A transformer's lower frame tube must stand 20 mm above an insulating pad on its foot, and this part joins the two. Take the bolt's axis, midway across both tube and foot, at the level of the pad's top face as datum. The tube above is 50 mm wide with 9 mm corner radii and crosses a foot 80 mm wide at right angles. An M12 bolt rises through the datum to 18 mm, and its nut must be tightened with a spanner from the frame's front or rear. When the transformer is lifted, the core stands on the feet and these hang from the frame, so each of the four joints carries 1.6 kN of pull at the bolt. Indoors, dry; 1,200 a year.

The nut needs room under the tube and the pull has to pass round it, so I make a channel with its open ends facing front and rear. It is laser cut from 5 mm S355MC, the cold-forming grade, bent twice, and welded to the tube along the tops of its walls.

It is 80 wide like the foot, 50 long like the tube's width, and 20 high. The 70 mm between the walls leaves room for a spanner, and a 13.5 mm hole passes the bolt.

The floor is the weak place. Even if the walls gave it no restraint, the moment would be 1,600 × 70 / 4 = 28 N m. Across the 36.5 mm left beside the hole that gives 184 MPa. On the same assumption a 3 mm floor would see over 500 MPa, which is above yield. The inside bend radius equals the thickness, which this steel folds without cracking.

CAD program (FreeCAD, mm):

```python
"""Saddle."""

import FreeCAD as App
import Part
from FreeCAD import Vector

FOOT_W = 80
SADDLE_H, SADDLE_T = 20, 5  # the wall carries the core's weight in a lift
CLAMP_W = 50
CLEAR = {6: 6.6, 8: 9, 10: 11, 12: 13.5}  # clearance holes


def rounded_block(width, length, bottom, radius):
    """Block of height SADDLE_H, with its two bottom edges along Y rounded."""
    block = Part.makeBox(width, length, SADDLE_H, Vector(-width / 2, -length / 2, bottom))
    edges = [
        e for e in block.Edges
        if abs(e.CenterOfMass.z - bottom) < 1e-6
        and abs(abs(e.CenterOfMass.x) - width / 2) < 1e-6
    ]
    return block.makeFillet(radius, edges)


saddle = rounded_block(FOOT_W, CLAMP_W, 0, 2 * SADDLE_T)
# the channel runs out past both ends and the top
saddle = saddle.cut(rounded_block(FOOT_W - 2 * SADDLE_T, 2 * CLAMP_W, SADDLE_T, SADDLE_T))
saddle = saddle.cut(Part.makeCylinder(CLEAR[12] / 2, 3 * SADDLE_T, Vector(0, 0, -SADDLE_T)))

result = saddle
Part.show(result)
```
